This lower half of a juicer's gearbox carries motor, switch and spindle; heights are from its joint with the cover, positions from the spindle. It hangs by 3.5 mm screws from four bosses, 24 mm fore and aft and 44 mm to each side, and takes 300 N downward on a flanged 12 × 12 mm bush (flange top at −3 mm) plus a 1.34 kg motor. The motor's axis lies 12.5 mm behind and 16 mm to the right, its face at −46 mm with a 22 × 16 mm bearing boss and M4 holes 48 mm apart fore and aft. A 6 mm axle stands 42.5 mm behind from −21.5 mm, a 21 mm spring at −18.5 mm; a 73 mm gear sinks to −6 mm and a 57 mm wheel on the axle reaches down to −13 mm. The microswitch, 27.8 mm long fore and aft and 10.3 mm thick, with 3.1 mm holes 22.2 × 10.3 mm apart, centres 24 mm in front at −34.2 mm; live parts are near; 100,000 a year. The 8 mm shaft comes down through the floor to −23 mm, and 3 mm deeper when pressed, to trip the switch; the motor's 14.7 mm pinion goes in from below with the motor. The cover has a lip 1.2 mm thick and 1.5 mm deep that reaches into this part, two 2.9 mm screws 46.5 mm to each side of the spindle, and 3 mm ears that lie between this part's and the four bosses.

One moulding holds every axis, because gear centres and switch travel depend on them. Glass-filled nylon in a V0 grade is stiff enough and safe beside live parts.

The floor lies at −18.5 mm, where the spring stands, with 2.5 mm walls and ribs that carry thrust and motor to the sides: two of 4.5 mm on top and one of 9 mm below, beside the bush. Four ears, 3 mm thick, take the screws: 300 N and the motor make about 78 N each. The bush is pressed into an 11.9 mm bore in a 17 mm boss, the axle into a blind one.

A 22.05 mm socket centres the motor, so its pinion keeps its distance. Two hollow posts reach down to the motor's face, and their screws go in from above, before the gears. The switch sits against a wall with one peg and one screw boss, which two slides form.

CAD program (CadQuery, mm):

```python
"""Gear case, upright as fitted. Z = 0 is the counter under the juicer, so the joint with the cover is at Z = 123.

The spindle's axis is Z; +X points forward and +Y to the left.
"""

import math
import cadquery as cq

WALL = 2.5
THIN = 2
PLAY = 0.2
DRAFT = 1
ROOT_R = 0.7
SHAFT_Z = 100
STROKE = 3
GEAR_Z = 120
WEB_H = 5.5
WEB = 3
PIN_D = 3
THRUST_H = 8
BORE = 8
BUSH_D = 12
BUSH_L = 12
FLANGE_H = 2
BUSH_FIT, BUSH_LEAD, BUSH_BOSS = 0.1, 2.5, 17
WASHER_H = 1
SPRING_L = 17
PIN_Z = GEAR_Z + WEB_H + PIN_D / 2
WASHER_Z = GEAR_Z + WEB_H - WEB - WASHER_H
THRUST_Z = PIN_Z - THRUST_H / 2 - STROKE
CASE_Z = WASHER_Z - SPRING_L
MOTOR_T, WHEEL_T, PINION_T, GEAR_T = 12, 56, 11, 57
FAST_MODULE = 1
SLOW_MODULE = 1.25
MESH_Z = 110
AXLE_D = 6
AXLE_Z = 101.5
AXLE_BOSS = 10
MOTOR_ANGLE = -28
AXLE_X = -SLOW_MODULE * (PINION_T + GEAR_T) / 2
MOTOR_X = AXLE_X + FAST_MODULE * (MOTOR_T + WHEEL_T) / 2 * math.cos(math.radians(MOTOR_ANGLE))
MOTOR_Y = FAST_MODULE * (MOTOR_T + WHEEL_T) / 2 * math.sin(math.radians(MOTOR_ANGLE))
AXLE, MOTOR = (AXLE_X, 0, 0), (MOTOR_X, MOTOR_Y, 0)
CASE_R, LOBE_R, SPLIT_Z, SPIGOT_W, SPIGOT_H = 39, 30, 123, 1.2, 1.5
EAR_X, EAR_Y, EAR_H, TIE_Y, RIB_H, RIB_PITCH = 24, 44, 3, 46.5, 4.5, 54
EARS = [(x, y) for x in (-EAR_X, EAR_X) for y in (-EAR_Y, EAR_Y)]
TIES = [(0, -TIE_Y), (0, TIE_Y)]
MOTOR_Z = 77
MOTOR_PITCH = 48
PILOT_D = 22
PILOT_H = 16
SWITCH_L = 27.8
SWITCH_W = 10.3
SWITCH_X = 24
LEAF_Z = 10.8
LEAF_T = 0.4
SWITCH_Z = SHAFT_Z - PLAY - LEAF_T / 2 - LEAF_Z
SWITCH_HOLE, SWITCH_PEG = (
    (SWITCH_X + 11.1 * s, -SWITCH_W / 2, SWITCH_Z - 5.15 * s) for s in (1, -1)
)
MOTOR_HOLES = [(MOTOR_X + s * MOTOR_PITCH / 2, MOTOR_Y, 0) for s in (-1, 1)]


def slope(angle):
    return math.tan(math.radians(angle))


def turned(*corners):
    """A solid about Z from its (radius, height) corners."""
    return cq.Workplane("XZ").polyline(corners).close().revolve(360, (0, 0, 0), (0, 1, 0))


def post(d, root, tip, draft=DRAFT):
    """A boss or a cored hole along Z, d across at its tip and wider toward its root."""
    return turned((0, root), (d / 2 + abs(tip - root) * slope(draft), root), (d / 2, tip), (0, tip))


def seat(d, mouth, floor, lead=0.8):
    """A plain bore along Z for a part that is pressed in, with a lead-in at its mouth."""
    start = mouth + (lead if floor > mouth else -lead)
    return turned((0, mouth), (d / 2 + 0.4, mouth), (d / 2, start), (d / 2, floor), (0, floor))


def case_form(off, end):
    """The case's rounded outline, grown by off, as a solid from the joint with the cover to the height end."""
    turn = math.acos((CASE_R - LOBE_R) / AXLE_X)
    large, small = CASE_R + off, LOBE_R + off
    large_x, large_y = large * math.cos(turn), large * math.sin(turn)
    small_x, small_y = AXLE_X + small * math.cos(turn), small * math.sin(turn)
    return (
        cq.Workplane("XY", origin=(0, 0, SPLIT_Z))
        .moveTo(large_x, -large_y)
        .threePointArc((large, 0), (large_x, large_y))
        .lineTo(small_x, small_y)
        .threePointArc((AXLE_X - small, 0), (small_x, -small_y))
        .close()
        .extrude(end - SPLIT_Z, taper=DRAFT)
    )


def ears():
    return (
        cq.Workplane("XY", origin=(0, 0, SPLIT_Z))
        .pushPoints([(-EAR_X, 0), (EAR_X, 0)])
        .slot2D(2 * EAR_Y + 12, 12, 90)
        .pushPoints([(0, 0)])
        .slot2D(2 * TIE_Y + 9, 9, 90)  # for the two screws that keep the box shut
        .pushPoints(EARS)
        .circle(1.9)
        .extrude(-EAR_H)
    )


under, pilot = CASE_Z - WALL, MOTOR_Z + PILOT_H
case = (
    case_form(WALL, under)
    .union(ears())
    .cut(case_form(0, CASE_Z))
    .cut(case_form(SPIGOT_W + PLAY, SPLIT_Z - SPIGOT_H - PLAY))  # the cover's lip has room to centre on the shaft
)
for x, y in TIES:
    case = case.union(post(6.3, SPLIT_Z, SPLIT_Z - 8).translate((x, y, 0)))
case = case.cut(
    cq.Workplane("XY", origin=(0, 0, SPLIT_Z)).pushPoints(TIES).circle(1.2).extrude(-10)
)

# ribs that carry the motor and the spindle's thrust
ribs = (
    cq.Workplane("XY", origin=(MOTOR_X, 0, CASE_Z))
    .pushPoints([(-RIB_PITCH / 2, 0), (RIB_PITCH / 2, 0)])
    .rect(WALL, 3 * CASE_R)
    .extrude(RIB_H, taper=DRAFT)
    .intersect(case_form(1, under))
)
web = (
    cq.Workplane("XY", origin=(-BORE, 0, under))
    .rect(WALL, 2 * CASE_R)
    .extrude(pilot - under, taper=DRAFT)
)
case = (
    case.union(ribs)
    .union(web)
    .union(post(BUSH_BOSS, CASE_Z, THRUST_Z - FLANGE_H))
    .cut(seat(BUSH_D - BUSH_FIT, THRUST_Z - FLANGE_H, THRUST_Z - BUSH_L - PLAY, BUSH_LEAD))
    .cut(post(BORE + 1.5, THRUST_Z, under))
    .union(post(AXLE_BOSS, CASE_Z, MESH_Z).translate(AXLE))
    .union(post(AXLE_BOSS, CASE_Z, AXLE_Z - WALL).translate(AXLE))
    .cut(seat(AXLE_D - 0.05, MESH_Z, AXLE_Z).translate(AXLE))
)

# a socket centres the motor, and two hollow posts carry it
case = (
    case.union(post(PILOT_D + 2 * THIN, under, pilot - 6).translate(MOTOR))
    .cut(post(PILOT_D + 0.05, pilot - 6, pilot + 0.5).translate(MOTOR))
    .cut(post(PILOT_D - 1.5, pilot, under).translate(MOTOR))
    .cut(post(16, CASE_Z, under).translate(MOTOR))
)
for hole in MOTOR_HOLES:
    case = case.union(post(13, CASE_Z - 1, MOTOR_Z).translate(hole))
case = (
    case.edges("%CIRCLE")
    .filter(lambda e: abs(e.Center().z - under) < 0.01 and 6.5 < e.radius() < 7.5)
    .fillet(ROOT_R)
)
for hole in MOTOR_HOLES:
    case = (
        case.union(post(14, CASE_Z, CASE_Z + RIB_H).translate(hole))
        .cut(post(9, CASE_Z + RIB_H, MOTOR_Z + WALL).translate(hole))
        .cut(post(4.5, CASE_Z, MOTOR_Z, 0).translate(hole))
    )

# wall, peg and screw boss for the switch
switch_wall = (
    cq.Workplane("XY", origin=(SWITCH_X, -SWITCH_W / 2, under))
    .rect(SWITCH_L + 4, 2 * WALL)
    .extrude(MOTOR_Z + THIN - under, taper=DRAFT)
    .cut(
        cq.Workplane("XY", origin=(SWITCH_X, -SWITCH_W / 2, under))
        .box(2 * SWITCH_L, 4 * WALL, 100, centered=(True, False, True))
    )
)
peg = post(2.8, 0, 6).rotate((0, 0, 0), (1, 0, 0), -90).translate(SWITCH_PEG)
boss = post(6.5, 0, -9).rotate((0, 0, 0), (1, 0, 0), -90).translate(SWITCH_HOLE)
case = (
    case.union(switch_wall)
    .union(peg)
    .union(boss)
    .cut(cq.Workplane("XZ", origin=SWITCH_HOLE).circle(1.15).extrude(9))
)

result = case
```
